Behind a crawler's camera head sits a slipping gear on the roll shaft. One part has to cover it and carry the motor, the slip ring and a home sensor.

Datum: the roll axis and the rear seat of the head's base; distances run backward, y towards the motor, x to the right seen from behind.
- Base: a recess 55 mm wide and 3 mm deep; in its seat, 24.5 mm from the axis, three M3 threads at 30°, 150° and 270° and a 3 mm pin at 210° that stands out 4 mm (angles from x towards y).
- Gear 33 mm across, to 5.6 mm; behind it a washer and a disc spring, both 28 mm across, to 8.5 mm; its nut 24 mm across, to 13.5 mm, with a magnet in the rim at 11 mm; shaft end at 14 mm.
- Motor: 16 mm across, 7 mm pilot, two M2 threads 13 mm apart, axis at y = 21 mm within gear accuracy. Its pinion, with hub, ends at 10.8 mm.
- Slip ring: 24 mm flange, three M2 screws on 19 mm; its 5 mm rotor enters the shaft.
- Sensor: 4 mm barrel.
- M3 pillars for the rear can at (17, −6.3) and (−17, 6.3), pulling 270 N together; for a plug at (15.8, 17.9) and (22.3, 0.1).
- Gear force about 100 N.
- 120 a year.

Gear centres matter most, so one piece carries both locations: a 54.96 mm rim that fits the base's recess, and a reamed 7.02 mm hole for the motor's pilot, cut in the same set-up. A pin in the base, loose in the plate, sets the angle.

I mill it from 6061-T6 as a cup 17.5 mm thick. From the front it is bored 35 mm wide for the gear, then 29 mm for the washer, the spring and the nut, down to a 3 mm floor. That floor holds the slip ring's three M2 screws, and a 6 mm hole passes its rotor.

A 20 mm slot gives the pinion room and ends at a 2.5 mm wall, which carries the motor. The motor's screws are countersunk on the pinion's side. A 17 mm slot from behind lets the motor's body in.

The sensor's hole breaks into the nut's room and holds the barrel 0.6 mm from the rim. Three M3 screws run right through to the base. The pillars have blind M3 threads, 6 mm deep, in the thick outer part.

CAD program (CadQuery, mm):

```python
"""Roll plate. A cup over the clutch; its rim is piloted in the base and its reamed hole takes the motor's pilot, which fixes the gears' centres.
z runs backward, and the rear seat of the base lies at z = 37."""

import math
import cadquery as cq

SIDES = (-1, 1)
PITCH = {2: 0.4, 2.5: 0.45, 3: 0.5, 4: 0.7, 5: 0.8, 6: 1.0, 8: 1.25}  # ISO 261 coarse
CLEAR = {2: 2.4, 2.5: 2.9, 3: 3.4, 4: 4.5, 5: 5.5, 6: 6.6, 8: 9}  # ISO 273 medium
SINK = 2.24  # ISO 10642 head, in diameters
BEARINGS = {"6002": (15, 32, 9, 20.4), "6902": (15, 28, 7, 19.2), "6005": (25, 47, 12, 32), "6905": (25, 42, 9, 30.2), "6801": (12, 21, 5, 14.9)}  # bore, outside, width, inner ring
SLIP, LEAD = 0.04, 0.5  # play of a pilot on its diameter; lead-in chamfer
PUSH = 0.02
END_PLAY = 0.1  # of a pair of bearings between the shoulders of its housing
ROLL_BEARINGS = {"6005": 1, "6905": 27}  # z of the front face of each bearing on the roll shaft
ROLL_MODULE, ROLL_TEETH, ROLL_PINION_TEETH = 0.5, 64, 20
ROLL_CENTRES = ROLL_MODULE * (ROLL_TEETH + ROLL_PINION_TEETH) / 2
ROLL_GEAR_T = 5
ROLL_WASHER_T = 1.5
ROLL_SPRING_SET = 1.4
NUT_T = 5
ROLL_PLATE_D, ROLL_PLATE_IN, ROLL_PLATE_OUT, ROLL_PLATE_FLOOR, ROLL_PLATE_PCD, PLATE_PIN = 55, 37, 54.5, 3, 49, (3, 8)
GEAR_ROOM_D, GEAR_ROOM_END, NUT_ROOM_D, PINION_ROOM_W, MOTOR_WALL_IN, MOTOR_WALL_OUT = 35, 43.5, 29, 20, 48.3, 50.8
ROLL_MOTOR_D = 16
ROLL_MOTOR_PILOT = 7
SMALL_SCREWS = 6.5
SLIP_PCD = 19
HALL_R = 14.6
HALL_D = 4
CAN_POST = (17, -6.3)
HEAD_PLUG_AT = (19, 9)
PLUG_EAR = (9.5, 110)


def polar(r, angle):
    return r * math.cos(math.radians(angle)), r * math.sin(math.radians(angle))


def circle_of(r, count, start=0):
    return [polar(r, start + 360 * k / count) for k in range(count)]


def top(z):
    return cq.Workplane("XY", origin=(0, 0, z))


def under(z):
    """A face that looks down; x is kept, so y is turned round."""
    return cq.Workplane(cq.Plane((0, 0, z), (1, 0, 0), (0, 0, -1)))


def flipped(points):
    return [(x, -y) for x, y in points]


def drill(d, depth, pitch=0):
    """A pointed hole, down from z = 0. A tapped hole is drawn at its full diameter for its depth, over a deeper core hole."""
    core, drilled = d - pitch, depth + 2 * pitch
    foot = [(core / 2, -depth), (core / 2, -drilled)] if pitch else []
    return (
        cq.Workplane("XZ")
        .polyline([(0, 1), (d / 2, 1), (d / 2, -depth), *foot, (0, -drilled - 0.3 * core)])
        .close()
        .revolve(360, (0, 0), (0, 1))
    )


ROLL_PLATE_SCREWS = circle_of(ROLL_PLATE_PCD / 2, 3, 30)
PLATE_PIN_AT, CAN_SCREWS = polar(ROLL_PLATE_PCD / 2, 210), [(s * CAN_POST[0], s * CAN_POST[1]) for s in SIDES]
PLUG_EARS = circle_of(PLUG_EAR[0], 2, PLUG_EAR[1])
PLUG_SCREWS = [(HEAD_PLUG_AT[0] + x, HEAD_PLUG_AT[1] + y) for x, y in PLUG_EARS]
SLIP_SCREWS = circle_of(SLIP_PCD / 2, 3, 90)
HALL_AT = (-HALL_R, 0)
ROLL_MOTOR_SCREWS = [(s * SMALL_SCREWS, ROLL_CENTRES) for s in SIDES]
CENTRE = [(0, 0)]
SPINDLE_STEP = ROLL_BEARINGS["6905"] + BEARINGS["6905"][2] + END_PLAY  # the clutch presses on this step, so that none of its force passes the bearings
ROLL_GEAR_IN = SPINDLE_STEP + ROLL_WASHER_T
ROLL_GEAR_OUT = ROLL_GEAR_IN + ROLL_GEAR_T
ROLL_SPRING_IN = ROLL_GEAR_OUT + ROLL_WASHER_T
NUT_IN = ROLL_SPRING_IN + ROLL_SPRING_SET
NUT_MIDDLE = NUT_IN + NUT_T / 2


def notch(z, wide, centre, height):
    """A slot that runs out toward +y."""
    return top(z).center(0, centre + wide / 2).slot2D(2 * wide, wide, 90).extrude(height)


r = (ROLL_PLATE_D - SLIP) / 2
plate = (
    top(ROLL_PLATE_IN)
    .circle(r)
    .extrude(ROLL_PLATE_OUT - ROLL_PLATE_IN)
    .faces("<Z")
    .edges()
    .chamfer(LEAD)
)

# rooms for the gears, the nut and the motor
plate = (
    plate.copyWorkplane(under(ROLL_PLATE_IN))
    .pushPoints(CENTRE)
    .hole(GEAR_ROOM_D, GEAR_ROOM_END - ROLL_PLATE_IN)
    .pushPoints(CENTRE)
    .hole(NUT_ROOM_D, ROLL_PLATE_OUT - ROLL_PLATE_FLOOR - ROLL_PLATE_IN)
    .cut(notch(ROLL_PLATE_IN, PINION_ROOM_W, PINION_ROOM_W / 2, MOTOR_WALL_IN - ROLL_PLATE_IN))
    .cut(notch(MOTOR_WALL_OUT, ROLL_MOTOR_D + 1, ROLL_CENTRES, ROLL_PLATE_OUT))
)

# base screws, slip ring and its screws, home sensor
plate = (
    plate.copyWorkplane(top(ROLL_PLATE_OUT))
    .pushPoints(ROLL_PLATE_SCREWS)
    .hole(CLEAR[3])
    .pushPoints(CENTRE)
    .hole(6)
    .pushPoints(SLIP_SCREWS)
    .hole(2)
    .pushPoints([HALL_AT])
    .hole(HALL_D + 0.1, ROLL_PLATE_OUT - NUT_MIDDLE + HALL_D / 2)
)

# pin
pin_hole = drill(PLATE_PIN[0] + 0.1, PLATE_PIN[1] / 2 + 1).rotate((0, 0, 0), (1, 0, 0), 180)
plate = plate.cut(pin_hole.translate((*PLATE_PIN_AT, ROLL_PLATE_IN)))

# posts
post_hole = drill(3, 6, PITCH[3])
for x, y in CAN_SCREWS + PLUG_SCREWS:
    plate = plate.cut(post_hole.translate((x, y, ROLL_PLATE_OUT)))

# motor and its screws
plate = (
    plate.copyWorkplane(under(MOTOR_WALL_IN))
    .pushPoints([(0, -ROLL_CENTRES)])
    .hole(ROLL_MOTOR_PILOT + PUSH)
    .pushPoints(flipped(ROLL_MOTOR_SCREWS))
    .cskHole(CLEAR[2], SINK * 2 + 0.04, 90)
)

result = plate
```
